Once a small camera module has been slid into its housing from behind, something must close the housing and keep the module from rattling. That is this piece; 200,000 a year.

Origin on the lens axis, z forward. The housing's rear rim lies at z −1.5 and is 16 × 10 mm outside with 2 mm corners. Its opening is 13.6 × 7.6 mm. The module's board is 7.2 mm square, with its back at z 0.9. A thin flat lead leaves the middle of that back and must pass out to the rear without being pinched.

The housing tilts by hand, lens downward through 90°, on pins at z 3 and 1.4 mm above the lens axis. The rear wall of its bay is at z −5 and ends 2.9 mm below that axis, so keep the piece shallow. It is never opened again. Fingers push on the housing; nothing else loads it.

It is never opened, so cement beats clips or screws. A 1.2 mm plate with the housing's own outline covers the rim and ends at z −2.7, at rest 2.3 mm short of the bay's wall. Its outer edge is chamfered 0.4 mm. In the tilt its lower edge swings 8.3 mm from the pins' axis; the wall's top edge is 9.1 mm from it, so the plate clears by 0.8 mm.

A hollow collar 1.5 mm deep goes into the opening with 0.05 mm all round, which locates the plate and gives the cement a surface. A small chamfer starts it.

Two upright ribs, 1.2 × 4 mm at x ±3.4, reach to z 0.7, which is 0.2 mm short of the board near its side edges. A dab of neutral-cure silicone on each fills that gap and sets with the lens facing down, to hold the module against the front. Ribs that just touched the board would not do: 0.1 mm of error one way would leave the module loose, and the other way would keep the plate off the rim. Here the same error only makes the silicone 0.1 or 0.3 mm thick. Between them a slot of 5.6 × 1.2 mm lets the lead straight out.

I mould it in ABS, the usual choice for a cemented cover that gets handled. All features stand along one direction, so the mould just opens and shuts.

CAD program (build123d, mm):

```python
"""Camera back."""

from build123d import *

WALL = 1.2
CEMENT = 0.05
CAMERA_W = 16
CAMERA_H = 10
CAMERA_R = 2
CAMERA_BACK = 1.5
SILICONE = 0.2  # a dab on each rib fills this gap to the module's board


def outline(points):
    """A sketch from corners (x, y) or (x, y, radius)."""
    with BuildSketch() as sketch:
        Polygon(*[p[:2] for p in points], align=None)
        for x, y, radius in (p for p in points if len(p) > 2 and p[2]):
            fillet(sketch.vertices().sort_by_distance((x, y, 0))[0], radius)
    return sketch.sketch


def oblong(x0, x1, y0, y1, radius=0):
    (x0, x1), (y0, y1) = sorted((x0, x1)), sorted((y0, y1))
    return outline([(x0, y0, radius), (x1, y0, radius), (x1, y1, radius), (x0, y1, radius)])


SENSOR_W = 6.8


def camera_outline(depth):
    return oblong(-CAMERA_W / 2 + depth, CAMERA_W / 2 - depth, -CAMERA_H / 2 + depth, CAMERA_H / 2 - depth, CAMERA_R - depth)


with BuildPart() as back:
    with BuildSketch(Plane.XY.offset(-CAMERA_BACK)):
        add(camera_outline(0))
    extrude(amount=-WALL)
    chamfer(back.edges().group_by(Axis.Z)[0], 0.4)
    with BuildSketch(Plane.XY.offset(-CAMERA_BACK)):
        add(camera_outline(WALL + CEMENT))
    extrude(amount=CAMERA_BACK)
    chamfer(back.edges().group_by(Axis.Z)[-1], 0.25)
    with BuildSketch(Plane.XY.offset(-CAMERA_BACK)):
        Rectangle(CAMERA_W - 4 * WALL, CAMERA_H - 4 * WALL)
    extrude(amount=CAMERA_BACK, mode=Mode.SUBTRACT)
    with BuildSketch(Plane.XY.offset(-CAMERA_BACK)):
        with GridLocations(SENSOR_W, 1, 2, 1):
            Rectangle(WALL, 4)
    extrude(amount=CAMERA_BACK + 0.9 - SILICONE)
    with BuildSketch():
        SlotOverall(5.6, 1.2)
    extrude(amount=-3, mode=Mode.SUBTRACT)

result = back.part
```
